- Holds six small air cylinders round the forearm tube of a robot hand.
- Datum: the tube's axis, and the plane of the cylinders' shoulders; "front" is toward the hand.
- Tube: 25 mm outside, 1 mm wall.
- Cylinders: every 60° on a 38 mm circle, each with an M8×1 nose 8 mm long in front of its shoulder. Their heads are 12 mm across.
- Each 4 mm rod runs out to the front. At full stroke its lock nut, 8.1 mm over corners, comes back to 15 mm in front of the shoulders.
- Each cylinder pushes forward with up to 39 N, all six at once at worst.
- The mount must neither slide nor turn on the tube, and must come off for service.
- Indoor, dry; 20 a year; low mass matters.

Six pushes of 39 N make 234 N along the tube. Four M3 dog-point screws take it, each with its point in a hole in the tube: 59 N on a 2 mm point in a 1 mm wall is 29 MPa. They also fix the angle, and the mount comes off when they are undone.

I mill it from 6061-T6 plate, with the tube's bore and the cylinders' threads in one set-up, so that the rods run parallel to the tube. Only an 8 mm lobed plate spans the tube. Behind it, six sleeves 11 mm across and 10 mm long carry the M8×1 threads, and the metal between them is cut away to save mass.

At the front each lobe has a recess 9 mm wide and 4 mm deep. Its floor lies 14 mm in front of the shoulders, so a lock nut at full stroke has 1 mm to spare. The set screws sit in the valleys between the lobes, where 4.4 mm of wall gives them thread.

The part in build123d (millimetres):

```python
"""Cylinder mount. Six lobes, each with a sleeve behind it that takes a cylinder's nose.

x runs backward along the tube's axis from the mount's front face; the cylinders' shoulders lie at x = 18.
"""

import math
from collections import namedtuple
from build123d import *

def on(place, x=0, y=0, z=0):
    return (place * Pos(x, y, z)).position


def way(place, x=0, y=0, z=0):
    return on(place, x, y, z) - place.position


STATIONS = {"opposition": 0, "thumb": 60, "index": 120, "middle": 180, "little": 240, "ring": 300}  # from the top toward +y
STATION_R = 19
TUBE_D = 25
TUBE_PLAY = 0.2
MOUNT_T = 8
MOUNT_BOSS = 10
LOBE_R = 6
VALLEY_R = 5
SLEEVE_D = 11
MOUNT_SCREWS = (90, 150, 210, 270)
NUT_RECESS_D, NUT_RECESS = 9, 4  # end clearance for the rod's lock nut
NOSE_D = 8
NOSE_LENGTH = 8
PITCH = {2: 0.4, 2.5: 0.45, 3: 0.5, 4: 0.7, 5: 0.8, 6: 1, 8: 1}
TAP_DRILL = {2: 1.6, 2.5: 2.05, 3: 2.5, 4: 3.3, 5: 4.2, 6: 5, 8: 7}
DRILL_POINT = 118
UP = (Align.CENTER, Align.CENTER, Align.MIN)
Bore = namedtuple("Bore", "at along d depth kind", defaults=["drill"])  # kind: drill, point (its cone is drawn), flat, ream, tap (blind) or tap through


def around(angle):
    """About the forearm's axis: z then points outward at that angle."""
    return Rot(-angle, 0, 0)


def pilot_depth(bore):
    """A blind thread's drill goes two pitches deeper than its tap."""
    return bore.depth + (2 * PITCH[bore.d] if bore.kind == "tap" else 0)


def drill(bores):
    for bore in bores:
        with Locations(Plane(bore.at, z_dir=bore.along).location):
            Cylinder(bore.d / 2, bore.depth, align=UP, mode=Mode.SUBTRACT)
            if bore.kind == "tap":
                Cylinder(TAP_DRILL[bore.d] / 2, pilot_depth(bore), align=UP, mode=Mode.SUBTRACT)
            if bore.kind == "point":
                with Locations((0, 0, bore.depth)):
                    Cone(bore.d / 2, 0, bore.d / 2 / math.tan(math.radians(DRILL_POINT / 2)), align=UP, mode=Mode.SUBTRACT)


def radial_bore(angle, x, radius, d, depth, kind="drill", y=0):
    return Bore(on(around(angle), x, y, radius), way(around(angle), z=-1), d, depth, kind)


def axial_bore(angle, x, radius, d, depth, kind="drill", toward=1):
    return Bore(on(around(angle), x, 0, radius), Vector(toward, 0, 0), d, depth, kind)


MOUNT_END = MOUNT_T + MOUNT_BOSS
MOUNT_THREADS = [axial_bore(angle, MOUNT_END, STATION_R, NOSE_D, NOSE_LENGTH + 2, "tap", -1) for angle in STATIONS.values()]
MOUNT_BORES = [axial_bore(angle, MOUNT_END, STATION_R, TAP_DRILL[NOSE_D], MOUNT_END, toward=-1) for angle in STATIONS.values()]
NUT_RECESSES = [axial_bore(angle, 0, STATION_R, NUT_RECESS_D, NUT_RECESS, "flat") for angle in STATIONS.values()]
VALLEY = STATION_R * math.cos(math.pi / 6) + math.sqrt((LOBE_R + VALLEY_R) ** 2 - (STATION_R / 2) ** 2)  # from the axis to the centre of the curve between two lobes
MOUNT_RADIAL = [radial_bore(angle, MOUNT_T / 2, VALLEY - VALLEY_R + 0.5, 3, VALLEY - VALLEY_R - TUBE_D / 2 + 1.5, "tap through") for angle in MOUNT_SCREWS]

touch = (Vector(STATION_R, 0) * VALLEY_R + Vector(VALLEY, 0).rotate(Axis.Z, 30) * LOBE_R) / (LOBE_R + VALLEY_R)
with BuildPart() as mount:
    with BuildSketch(Plane.YZ):
        Circle(touch.length)
        with PolarLocations(STATION_R, len(STATIONS), start_angle=90):
            Circle(LOBE_R)
        with PolarLocations(VALLEY, len(STATIONS)):
            Circle(VALLEY_R, mode=Mode.SUBTRACT)
        Circle((TUBE_D + TUBE_PLAY) / 2, mode=Mode.SUBTRACT)
    extrude(amount=MOUNT_T)
    with BuildSketch(Plane.YZ.offset(MOUNT_T)):
        with PolarLocations(STATION_R, len(STATIONS), start_angle=90):
            Circle(SLEEVE_D / 2)
    extrude(amount=MOUNT_BOSS)
    drill(MOUNT_BORES + MOUNT_THREADS + NUT_RECESSES + MOUNT_RADIAL)

result = mount.part
```
